When a tape feeder slides into a storage cart, its nose must stop against an upright piece that also locates its two pointed pins, for 40 feeders at 16 mm pitch. From the stop face and the top of the steel deck, the pins are 6 mm in diameter at 12 mm height and 5 mm at 24 mm, and reach 8 mm back; feeder guides end 8 mm in front, a number wall stands 14 mm behind, and its foot, lying on top, shares nine M4 threads in the deck, 30 mm behind the face at 80 mm pitch. A full row weighs 650 N, acts 195 mm ahead of the face and tips over the guides' edge at 79.5 mm, so the pins lift with 650 x (195 - 79.5) / 79.5 = 944 N; the piece must conduct static unpainted and stand isopropanol, at 1,200 a year.

Two pins in two close holes would fight over the feeder's height. So only the lower pin gets a round hole, 6.3 mm. The upper one enters a 5.3 mm notch, open at the top and 1 mm deeper than the pin needs, which only stops the feeder from leaning sideways. The wall is 28 mm high, so the notch's sides reach just past the upper pin.

All 40 holes and notches are laser cut in one flat blank, which fixes their pitch. The foot is folded backward, since the guides leave only 8 mm in front. 

The lifting pins bend this foot at the screw line. In 2 mm sheet, 676 mm long less nine 4.5 mm holes, that is 944 x 29 / (635 x 2² / 6) = 65 MPa on average, against a yield of about 215. Play in the screw holes lets it line up with the guides. Stainless 304 conducts and needs no paint.

CAD program (CadQuery, mm):

```python
"""Locating wall. The comb. It is lined up with the guides by a gauge feeder at each end, and its foot is screwed to the deck.

y runs backward from the middle of the cart's depth, so the stop face is at y = 170; z is from the deck's top.
"""

import cadquery as cq

SHEET = 2
CLEAR = {3: 3.4, 4: 4.5, 6: 6.6, 8: 9}  # ISO 273 clearance holes
EDGE_R = 2  # sheet corners that hands pass
SLOTS, PITCH = 40, 16
WALL_L = 676
WALL_Y = 170
COMB_H = 28
TOOTH_R = 1
WALL_FOOT = 37
TOE_Y = WALL_Y + WALL_FOOT
WALL_SCREW_D, WALL_SCREW_PITCH, WALL_SCREW_Y = 4, 80, 200
WALL_SCREWS = [(i * WALL_SCREW_PITCH, WALL_SCREW_Y) for i in range(-4, 5)]
PIN_DS, PIN_ZS, PIN_PLAY, NOTCH_DEPTH = (6, 5), (12, 24), 0.3, 7.5  # the feeder's lower and upper nose pin


def pin_holes():
    """A round hole and an open notch for the nose pins of each feeder."""
    comb = cq.Workplane("XZ", origin=(0, WALL_Y, 0))
    holes = (
        comb.center(0, PIN_ZS[0])
        .rarray(PITCH, 1, SLOTS, 1)
        .circle((PIN_DS[0] + PIN_PLAY) / 2)
        .extrude(-SHEET)
    )
    notches = (
        comb.center(0, COMB_H)
        .rarray(PITCH, 1, SLOTS, 1)
        .slot2D(2 * NOTCH_DEPTH, PIN_DS[1] + PIN_PLAY, 90)
        .extrude(-SHEET)
    )
    return holes, notches


holes, notches = pin_holes()

wall = (
    cq.Workplane("YZ")
    .polyline([
        (WALL_Y, COMB_H),
        (WALL_Y, 0),
        (TOE_Y, 0),
        (TOE_Y, SHEET),
        (WALL_Y + SHEET, SHEET),
        (WALL_Y + SHEET, COMB_H),
    ])
    .close()
    .extrude(WALL_L / 2, both=True)
)
# the bend, inside and outside
wall = wall.edges("|X").edges(cq.selectors.NearestToPointSelector((0, WALL_Y + SHEET, SHEET))).fillet(SHEET)
wall = wall.edges("|X").edges("<Y and <Z").fillet(2 * SHEET)

wall = wall.cut(holes).cut(notches)
wall = wall.cut(
    cq.Workplane("XY").pushPoints(WALL_SCREWS).circle(CLEAR[WALL_SCREW_D] / 2).extrude(SHEET)
)

# notch mouths, then the two end corners
wall = wall.edges("|Y").edges(">Z").edges("not (<X or >X)").fillet(TOOTH_R)
wall = wall.edges("|Y").edges(">Z").edges("<X or >X").fillet(EDGE_R)

result = wall
```
